Tightening the lock knob of a protractor must not drag the measured angle round. Your part goes between the knob and the turning arm and stops that twist.

Heights are from the arm's top face, on the pivot axis. The fixed pivot has a journal 6.99 mm across that ends at 1.5, with a flat 3.05 mm from the axis along its exposed length. Above it is an M6 stud. The arm has a 9 mm hole, with a hub inside it that ends 0.2 mm below the face. Through its disc the arm rests on a dry phenolic friction ring, 26 mm inside and 31.5 mm outside, which runs on a fixed face. The knob's rim, 15 mm across, bears on you between 10 and 14.4 mm diameter. Inside the rim stands a coil spring 9.6 mm outside and 7.4 mm inside.

The knob presses with 265 N and twists with about 0.25 N m. You must slide freely along the pivot, so that the knob's force reaches the arm. Oily hands. Quantity 3,000 a year.

A flat on the pivot is already there to resist the twist, so a D-shaped hole is all the key this needs. The washer is turned from free-cutting steel 11SMnPb30, the hole is broached right through, and the piece is blackened.

The hole is 7.06 mm across, with its flat 3.08 mm from the axis. That leaves 0.03 mm at the flat and 0.035 mm all round, so the washer slides. It can also turn about 2° each way before the flat stops it: 0.065 mm over the flat's half width of 1.7 mm. The arm does not follow, because the friction ring holds it. At the ring's mean radius of 14.4 mm, 265 N resists 0.25 N m with a friction coefficient of only 0.07, and a dry lining has more. The outside is 15 mm, the same as the knob's rim, with a 0.3 mm chamfer on top. The small hole also leaves a full seat for the spring.

Its thickness is 2 mm. The journal and its flat reach 1.5 mm up, so most of that thickness is keyed.

The model, in build123d:

```python
"""Keyed washer."""

from build123d import *

EDGE = 0.3    # usual chamfer
PIVOT_D = 7
KEY_FLAT, KEY_PLAY = 3.05, 0.03    # flat on the journal for the keyed washer
WASHER_T = 2
LOCK_HUB_D = 15
UP = (Align.CENTER, Align.CENTER, Align.MIN)


def rims(part, *circles):
    """The circular edges of the given (diameter, height)."""
    return [e for e in part.edges().filter_by(GeomType.CIRCLE)
            if any(abs(2 * e.radius - d) + abs(e.arc_center.Z - z) < 1e-4 for d, z in circles)]


def key_hole():
    with BuildSketch() as hole:
        Circle(PIVOT_D / 2 + KEY_PLAY)
        split(bisect_by=Plane.XZ.offset(-KEY_FLAT - KEY_PLAY))
    return hole.sketch


with BuildPart() as washer:
    Cylinder(LOCK_HUB_D / 2, WASHER_T, align=UP)
    chamfer(rims(washer, (LOCK_HUB_D, WASHER_T)), EDGE)
    extrude(key_hole(), WASHER_T, mode=Mode.SUBTRACT)

result = washer.part
```
